- One of three equal pulling elements, side by side, that close a demonstration hand's index finger when heated. 30 a year.
- Stock: the customer's drawn shape-memory fibre, up to 1 mm thick. It recovers 28 MPa at 105 °C and melts from 135 °C.
- Lower end: hooks on a 2.5 mm screw, the datum. Neighbouring elements are 4.4 mm apart along this screw.
- Upper end: a metal ferrule with its foot 30 mm from the screw. Its floor is 1.5 mm thick, with two 1 mm holes 2.4 mm apart.
- Heated channel: 5 mm wide, 3.5 to 23 mm from the screw.
- Hot pull needed: 3.7 N each, through the whole stroke of 5.6 mm.
- When cold, at most 1.5 N is there to stretch it back.

A twisted fibre tries to untwist when hot; wound into a coil of the same hand as its twist, that draws the turns together. So I fold a length of the twisted polyethylene fibre into a hairpin, wind both strands on one mandrel, and set it by heat with its turns touching. It is then drawn out to 25 mm at 105 °C and held there until cold, so that it keeps this length and also springs back when hot. Drawn out cold, it would pull back with 0.245 N/mm × 15.4 = 3.8 N, more than the 1.5 N that stretches it.

Pull grows with the cube of the diameter, so I take 0.9 mm, the thickest that passes the 1 mm holes easily. Untwisting gives 2 × 0.12 × 28 × 0.9³ × 2π / 10.8 = 2.8 N, and the hot coil's spring about 1.2 N more, or 1.0 N at the end of the stroke.

The coil is 4 mm across, 0.4 mm clear of its neighbour, and 25 mm long with 5.25 turns a strand. Its turns would touch at 9.6 mm, far beyond the stroke. Cold, it takes about 0.245 N/mm × 5.6 = 1.4 N to stretch back.

The fold forms the eye round the screw. The two ends pass through the ferrule's floor and are melted into one bar, which can neither pull through nor untwist.

The part in build123d (millimetres):

```python
"""Plied muscle."""

from math import atan2, copysign, cos, degrees, dist, hypot, pi, radians, sin, sqrt
from build123d import *

PALM_L = 60
FINGER_RANGE = 75
FINGERS = {"index": (-23.5, 24, "full", 0), "middle": (-7.5, 28, "full", 16), "ring": (8.5, 24, "full", 16), "little": (22, 20, "slim", 0)}
CORD_SCREW_Z, CORD_SCREW_Y = 12.5, -6.8
CORD_CLAMPED = 0.6
CORD_Y = CORD_SCREW_Y + CORD_CLAMPED / 2
DECK_Z = PALM_L - 4.2
CORD_HOLE_Y = -7
CORD_HOLE_Z = DECK_Z - 2
ANCHOR_PITCH = 8.5
ANCHORS = [-20 + i * ANCHOR_PITCH for i in range(4)]
ANCHOR_D = 2.5
MUSCLES = {"index": (ANCHORS[0], 6.5), "middle": (ANCHORS[1], 4.8), "little": (ANCHORS[2], 3.1)}  # anchor, lean toward the wrist
COILS = {"plied": (0.9, 1.55, 5.25, 0), "looped": (0.5, 0.75, 17.75, 1.2)}  # fibre, coil radius, turns of each strand, its coil's axis from the middle
WOUND = {"index": "plied", "middle": "plied", "little": "looped"}
COIL_NECK, COIL_START, COIL_L, COIL_LEAD, COIL_TAIL = 1.5, 3.5, 25, 1.5, 1  # in the open hand
COIL_PHASE = 35  # the coil begins so many degrees round from the eye
FALLS = 2  # each cord runs through the ring and back up, so a muscle moves half as far as its cord
FERRULE_FLOOR = 1.5
FERRULE_HOLE_X = 1.2
FIBRE_HEADS = {"plied": (1.2, 0.5), "looped": (0.6, 0.35)}  # width and height


def polar(radius, angle):
    return radius * cos(radians(angle)), radius * sin(radians(angle))


def turned(point, angle):
    """A point (y, z) of a segment, bent by that angle."""
    return polar(hypot(*point), degrees(atan2(point[1], point[0])) + angle)


def cord_span(knuckle):
    """The free cord between a finger's screw and the palm."""
    return dist(turned((CORD_Y, CORD_SCREW_Z), knuckle), (CORD_HOLE_Y, CORD_HOLE_Z - PALM_L))


def shortening(knuckle):
    """How far the muscle has pulled at that knuckle angle."""
    return (cord_span(0) - cord_span(knuckle)) / FALLS


STROKE = shortening(FINGER_RANGE)
COIL_LENGTHS = {name: round(COIL_L - STROKE * FINGERS[name][3] / FINGER_RANGE, 1) for name in MUSCLES}  # as the fingers stand


def level(z=0):
    return Plane.XY.offset(z)


def disc(plane, diameter, at=(0, 0)):
    with BuildSketch(plane) as sketch:
        with Locations(at):
            Circle(diameter / 2)
    return sketch.sketch


def across(path, diameter):
    """The round section at the start of a path."""
    return disc(Plane(path @ 0, z_dir=path % 0), diameter)


FERRULE_Z = {name: COIL_START + length + COIL_LEAD for name, length in COIL_LENGTHS.items()}


def blend(a, u, b, v):
    """Two tangent arcs from a, heading along u, to b, heading along v."""
    a, b, u, v = Vector(a), Vector(b), Vector(u).normalized(), Vector(v).normalized()
    chord, along = b - a, (b - a).dot(u + v)
    reach = chord.dot(chord) / (along + sqrt(along**2 + 2 * (1 - u.dot(v)) * chord.dot(chord)))
    first = Edge.make_tangent_arc(a, u, (a + b + (u - v) * reach) / 2)
    return [first, Edge.make_tangent_arc(first @ 1, first % 1, b)]


def coil_path(name):
    _, radius, turns, apart = COILS[WOUND[name]]
    return Pos(apart, 0, COIL_START) * Rot(0, 0, COIL_PHASE) * Edge.make_helix(COIL_LENGTHS[name] / turns, COIL_LENGTHS[name], radius)


def fibre_head(name):
    """A hairpin's two ends are melted into one bar, which bears on the ferrule's floor and keeps them from untwisting"""
    width, height = FIBRE_HEADS[WOUND[name]]
    with BuildPart() as head:
        with BuildSketch(level(FERRULE_Z[name] + FERRULE_FLOOR)):
            SlotCenterToCenter(2 * FERRULE_HOLE_X, width)
        extrude(amount=height)
    return head.part


def muscle_strand(name, coil, lead_in, lead_out, headed):
    """From the bottom of the eye, through the coil, to the end in the ferrule. The other strand is the same, half a turn on."""
    fibre, end = COILS[WOUND[name]][0], FERRULE_Z[name] + FERRULE_FLOOR - COIL_TAIL
    eye, hole, tail = (ANCHOR_D + fibre) / 2, copysign(FERRULE_HOLE_X, (coil[-1] @ 1).X), 0 if headed else 2 * fibre_head(name).volume / (pi * fibre**2)
    return [Edge.make_tangent_arc((0, 0, -eye), (1, 0, 0), (eye, 0, 0)), Edge.make_line((eye, 0, 0), (eye, 0, COIL_NECK)),
            *blend((eye, 0, COIL_NECK), (0, 0, 1), coil[0] @ 0, lead_in), *coil,
            *blend(coil[-1] @ 1, lead_out, (hole, 0, end), (0, 0, 1)), Edge.make_line((hole, 0, end), (hole, 0, end + COIL_TAIL + tail))]


name = "index"
headed = True

fibre, helix = COILS[WOUND[name]][0], coil_path(name)
strand = muscle_strand(name, [helix], helix % 0, helix % 1, headed)
with BuildPart() as part:
    for edge in strand + [edge.rotate(Axis.Z, 180) for edge in strand]:
        sweep(across(edge, fibre), edge, is_frenet=True, clean=False)
    if headed:
        add(fibre_head(name))

result = part.part
```
